When a magnetic switch on a gripper is replaced, the new one should land in the old place. For that we want a small stop that clamps anywhere along the switch groove. The groove is cut in hard-anodised aluminium: a 4.2 mm round channel, its centre 2.4 mm below the face, open to the face through a 3.2 mm mouth. It runs out at the gripper's base, so parts can slide in there. The stop must hold against a switch pushed on it by hand, about 20 N, and be set with a small key from the front. Nothing may stand above the face. The switch reads a magnet behind the groove, so the stop must not disturb the field. One a gripper, 1,500 a year.

The groove's lips can serve as the clamp. A set screw through the stop presses on the groove's floor and jacks the stop outward against them.

The body is a 4 mm round, 5 mm long, with a 3 mm neck in the mouth, so it slides with 0.2 mm of play. The neck ends 2 mm above the round's centre, below the face even when jacked up. Fillets of 1 mm join neck and round under the lips.

The screw is an M2 x 4 set screw of non-magnetic stainless steel; standing on the groove's floor, it ends about 0.4 mm below the face. At 0.1 Nm it pushes with about 0.1 / (0.2 × 0.002) = 250 N. Its tip stands out of the stop, so about 3.5 mm of thread carries: 250 / (π × 2 × 3.5 × 0.5) = 23 MPa in shear. Plastic would creep under this and let go, and steel would disturb the magnet's field. So it is aluminium 7075, milled on the end of a round bar, parted off, tapped in a jig and anodised black.

CAD program (CadQuery, mm):

```python
"""Groove stop. Lies along Y, with its neck toward +Z. Aluminium holds the set screw without creep, and leaves the magnets' field alone."""

from math import sqrt
import cadquery as cq

GROOVE_D = 4.2
GROOVE_MOUTH = 3.2
STOP_LENGTH = 5
STOP_PLAY = 0.2
STOP_HEIGHT = 2
STOP_NECK, STOP_FILLET = GROOVE_MOUTH - STOP_PLAY, 1  # the fillet lies under the groove's lips
STOP_THREAD_D = 2

STOP_D = GROOVE_D - STOP_PLAY

# The fillets touch both the neck's sides and the round body
r = STOP_D / 2
fillet_x = STOP_NECK / 2 + STOP_FILLET
fillet_z = sqrt((r + STOP_FILLET) ** 2 - fillet_x**2)
touch_x = fillet_x * r / (r + STOP_FILLET)
touch_z = fillet_z * r / (r + STOP_FILLET)

stop = (
    cq.Workplane("XZ")
    .moveTo(-STOP_NECK / 2, STOP_HEIGHT)
    .lineTo(STOP_NECK / 2, STOP_HEIGHT)
    .lineTo(STOP_NECK / 2, fillet_z)
    .tangentArcPoint((touch_x, touch_z), relative=False)
    .threePointArc((0, -r), (-touch_x, touch_z))
    .tangentArcPoint((-STOP_NECK / 2, fillet_z), relative=False)
    .close()
    .extrude(STOP_LENGTH / 2, both=True)
    .faces(">Z")
    .workplane(origin=(0, 0, 0))
    .hole(STOP_THREAD_D)
)

result = stop
```
